An axle box on a rail wagon slides up and down between two upright guides. Design the replaceable wear piece on each guide: 200 a year.

The box's steel shoe is 250 tall, with a groove 44.3 wide and 10 deep that runs over the wear piece. Heights are from the middle screw hole in the guide. The shoe's middle stands at -27 when empty and travels from -29.5 to +6. Side thrust of 6 kN comes from a groove wall, on a land 100 tall at the shoe's middle. Play is 1 at the face and 1.5 at each edge.

The guide ends at -135.5 and has M8 threads at -95, 0 and 95, pressed dowels of 16 at -55 and 60 that stand out 12.7, and a 5 mm grease outlet at 23. Between guide and shoe face there is 16.7, part of it for packing of about 3. The packing is picked, 0 to 6, to set the play, and this gap and the dowels' 12.7 change with it. At assembly the guides come down into the grooves from above, perhaps 8 off line. Water and grit get in.

The wear piece should wear before the steel shoe and survive poor greasing, so it is phosphor bronze. Flat bar of 41.275 x 12.7 mm already gives the 1.5 mm of play at each edge and fills the gap beside packing and play, so I saw 270 mm lengths and machine only details. The shoe's top, at +131, stays on it, since the liner ends at +135.

The groove wall overlaps the edge by 9 mm: 6,000 / (100 x 9) = 6.7 MPa on the land. Two 16.1 mm holes pass the thrust to the dowels. The M8 countersinks are 24 mm wide, which puts the heads 3 mm below the face, so that much can wear away before steel touches steel. With no packing it is 13.7 - 10 - 1 = 2.7 mm, as the groove walls then meet the guide first.

A groove 6.35 mm wide and 1.5 deep leads grease from the outlet across the face to both edges. The lowest 15 mm tapers at 30 degrees on the face and both edges. That takes 8.7 mm off each, which with the play is enough for the liner itself to enter 8 mm off line. The guide behind it is not so free: it clears the groove walls by only 16.7 - 10 = 6.7 mm, so when it comes down 8 mm too near the shoe, its foot would land on top of square-ended walls by 1.3 mm, and with no packing by 4.3 mm. I therefore ask the shoe's designer to bevel the upper ends of the groove walls, by 6 mm toward the guide and 3 mm on their other edges. That catches the foot with 6 - 4.3 = 1.7 mm to spare, and the guide slides in.

The model, in CadQuery:

```python
"""Liner. Its lower end tapers on the face and both edges, and finds the shoe as the frame comes down."""

import math
import cadquery as cq

T_13 = 12.7
CLEAR = {4: 4.5, 8: 9, 10: 11, 12: 13.5, 16: 17.5, 20: 22}
LINER_W, LINER_H, LINER_Z, LINER_SCREW, LINER_PITCH = 41.275, 270, 277, 8, 95  # flat bar
LINER_NOSE, LINER_LEAD, LINER_WEAR = 15, 30, 3  # length and angle of its lead-in; how deep screws and dowels lie below its face
LINER_DOWEL, LINER_DOWELS, DOWEL_PLAY = (16, 28), (-55, 60), 0.1  # they take the side thrust; one jig drills all eight guides after welding
NIPPLE_Z = 300


def run(rise, angle):
    """How far a face that leans by angle moves over that rise."""
    return rise * math.tan(math.radians(angle))


LINER_SCREWS = [-LINER_PITCH, 0, LINER_PITCH]
SINK_D = 18 + 2 * LINER_WEAR  # for ISO 10642 M8
GREASE_HOLE, GREASE_GROOVE, GREASE_Y = 8, (6.35, 1.5), NIPPLE_Z - LINER_Z  # the groove leads grease across the face to both edges
NOSE_TIP, NOSE_ROOT, NOSE_RUN = -LINER_H / 2, LINER_NOSE - LINER_H / 2, run(LINER_NOSE, LINER_LEAD)

nose_cut = (
    cq.Workplane("YZ")
    .polyline([(NOSE_TIP, T_13 / 2 - NOSE_RUN), (NOSE_ROOT, T_13 / 2), (NOSE_TIP, T_13 / 2)])
    .close()
    .extrude(LINER_W, both=True)
)

liner = (
    cq.Workplane("XY")
    .polyline([
        (LINER_W / 2 - NOSE_RUN, NOSE_TIP),
        (LINER_W / 2, NOSE_ROOT),
        (LINER_W / 2, LINER_H / 2),
        (-LINER_W / 2, LINER_H / 2),
        (-LINER_W / 2, NOSE_ROOT),
        (-LINER_W / 2 + NOSE_RUN, NOSE_TIP),
    ])
    .close()
    .extrude(T_13 / 2, both=True)
    .cut(nose_cut)
    .faces(">Z")
    .workplane(origin=(0, 0, 0))
    .pushPoints([(0, y) for y in LINER_SCREWS])
    .cskHole(CLEAR[LINER_SCREW], SINK_D, 90)
    .pushPoints([(0, y) for y in LINER_DOWELS])
    .hole(LINER_DOWEL[0] + DOWEL_PLAY)
    .pushPoints([(0, GREASE_Y)])
    .hole(GREASE_HOLE)
    .pushPoints([(0, GREASE_Y)])
    .rect(LINER_W, GREASE_GROOVE[0])
    .cutBlind(-GREASE_GROOVE[1])
)

result = liner
```
